- Lid for a service window at the back of a robot's base. It also carries the board with the encoders' backup cells, so that lid and cells come out together.
- Window: 124 mm high, 62 wide, in a flat milled face of cast iron that can be tapped all round.
- Room on that face from the window's centre: 93 mm up, 122 mm down, 52 mm to a neighbouring plate on one side, 46 mm to the edge on the other, where the casting rounds off.
- Board: 88 x 56 mm, with four M3 fixings at ±40 and ±24 mm from its centre. It hangs inside the window and needs some 5 mm of air behind it.
- Opened every few years with hand tools; kicks and weld spatter in between.
- 300 a year.

A flat plate does the job. At 160 x 80 mm it overlaps the window by 18 mm at top and bottom and by 9 at the sides. The four M6 screws go into the wider overlaps, at ±71 and ±28 mm, so the plate can stay narrow beside its neighbour.

Steel sheet of 4.76 mm shrugs off a kick. It is also thick enough to hold the board's standoffs, which are pressed into four 4.2 mm holes and need no screws from outside. Standoffs 10 mm long then leave 5.2 mm between plate and board.

The outline, with 8 mm corners, and the screw holes are laser cut, which needs no tool at 300 a year. The standoff holes are drilled in a jig, since a press fit needs a truer hole. The plate is tumbled to break its edges, then painted with the standoff holes plugged, since paint would spoil their fit.

CAD program (CadQuery, mm):

```python
"""Battery cover. From the window's centre x points up and z out of the base; z = 0 is the face that lies on the base."""

import cadquery as cq

CLEARANCE = {3: 3.4, 4: 4.5, 5: 5.5, 6: 6.6, 8: 9, 10: 11, 12: 13.5}


def corners(u, v):
    return [(u, v), (-u, v), (-u, -v), (u, -v)]


PLATE_CORNER = 8
PLATE_THICK = 4.76
BATTERY_COVER = (160, 80)
BOLTS = corners(71, 28)
BOLT_D = 6
BOARD_POSTS = corners(40, 24)
POST_D = 4.2

plate = (
    cq.Workplane("XY")
    .box(*BATTERY_COVER, PLATE_THICK, centered=(True, True, False))
    .edges("|Z")
    .fillet(PLATE_CORNER)
    .faces(">Z")
    .workplane(origin=(0, 0, PLATE_THICK))
    .pushPoints(BOLTS)
    .hole(CLEARANCE[BOLT_D])
    .faces(">Z")
    .workplane(origin=(0, 0, PLATE_THICK))
    .pushPoints(BOARD_POSTS)
    .hole(POST_D)
)

result = plate
```
